Filtered helium has to get from an oil separator to the inlet coupling of an exchangeable carbon vessel. Datum: cabinet centre at floor level; x right, y rearward, z up, in mm.
- Separator outlet: upright socket 12.1 in diameter at x −210, y 102; floor at z 370, mouth at z 380.
- Coupling: socket 12.1 in diameter facing forward at x −134, z 100; floor at y −160, mouth at y −170.
- Carbon vessel: 114.3 across, axis at x −223, y −135. For exchange it slides rearward and leaves to the left. This pipe stays.
- Clips hold the pipe at x −134, y −150, z 412 (run along y) and at x −134, y −184, z 100.
- A 3 mm gauge line runs above at x −134, z 430. Gauge fittings reach back to y −246.
- Both ends stand on the same base; no relative motion.
- Cooled gas at 20 bar; test 35 bar.
- 300 a year.

The carbon vessel must come out to the left, so the pipe keeps to its right, in the plane x = −134, about 26 mm clear of the shell. It meets the coupling from the front. The coupling then parts along the direction in which the vessel slides back, and the pipe need not be moved.

From the separator it rises to z 412, crosses diagonally to that plane, runs forward, drops at y −220 and turns back into the coupling. At z 412 there are 8 mm of straight tube between the socket's mouth and the first bend, and 10.5 mm of air under the gauge line. At y −220 it passes 20 mm behind the gauge fittings.

Nothing moves between the ends, so soft copper will do, and it bends and brazes easily. The size is 12 × 0.9 mm, with a hoop stress of 3.5 × 10.2 / 1.8 = 20 MPa in the test. All four bends have a radius of 24 mm, two diameters.

The model, in CadQuery:

```python
"""Transfer pipe."""

import math
import cadquery as cq

PLATE = 3  # base and deck
BASE_Z, DECK_Z = 73, 480  # upper faces
MIDDLE_X = -45
ROW_PITCH = 89
HIGH_GAUGE_X = MIDDLE_X - ROW_PITCH
FACE_SLEEVE_LONG = 13
SUMP_Z = 138
VESSEL_LONG = 260
VESSEL_FOOT = 10
HEAD_T = 22
VESSEL_Z = BASE_Z + VESSEL_FOOT
HEAD_Z = VESSEL_Z + VESSEL_LONG
HEAD_TOP = HEAD_Z + HEAD_T
PORT_R = 38
SEPARATOR, ADSORBER_Y = (-210, 140), -135
SOCKET = 10
HEAD_STUB_H = 15
ADSORBER_INLET_Z = 100
SUPPLY_RUN_Z = DECK_Z - PLATE - (SUMP_Z - BASE_Z)  # as far under the deck as the cabinet's oil pipes, at SUMP_Z, lie over the base: one length of clip pillar fits both
TUBE_WALL = 0.9  # copper; bends have a radius of two diameters

OUTLET = (SEPARATOR[0], SEPARATOR[1] - PORT_R)
STUB_NECK = HEAD_STUB_H - SOCKET
IN_STUB = HEAD_TOP + STUB_NECK
IN_SLEEVE = FACE_SLEEVE_LONG - SOCKET  # a pipe ends so far behind its coupling
UNION_X, UNION_Y, UNION_LONG = HIGH_GAUGE_X, ADSORBER_Y + 39, 61  # the adsorber's inlet coupling


def bent_tube(d, corners, radius, wall):
    """Tube along straights and bends, with its origin at the first end."""
    points = [cq.Vector(*p) - cq.Vector(*corners[0]) for p in corners]
    edges = []
    last = points[0]
    for before, corner, after in zip(points, points[1:], points[2:]):
        come, go = (corner - before).normalized(), (after - corner).normalized()
        back = radius * math.tan(come.getAngle(go) / 2)
        start, end = corner - come * back, corner + go * back
        edges.append(cq.Edge.makeLine(last, start))
        edges.append(cq.Edge.makeTangentArc(start, come, end))
        last = end
    edges.append(cq.Edge.makeLine(last, points[-1]))
    path = cq.Wire.assembleEdges(edges)
    return (
        cq.Workplane(cq.Plane(origin=points[0], normal=points[1]))
        .circle(d / 2)
        .circle(d / 2 - wall)
        .sweep(path)
    )


# outside diameter and the corners of the middle line, in the direction of flow
d, corners = 12, [
    (*OUTLET, IN_STUB),
    (*OUTLET, SUPPLY_RUN_Z),
    (UNION_X, 60, SUPPLY_RUN_Z),
    (UNION_X, -220, SUPPLY_RUN_Z),
    (UNION_X, -220, ADSORBER_INLET_Z),
    (UNION_X, UNION_Y - UNION_LONG - IN_SLEEVE, ADSORBER_INLET_Z),
]

result = bent_tube(d, corners, 2 * d, TUBE_WALL)
```
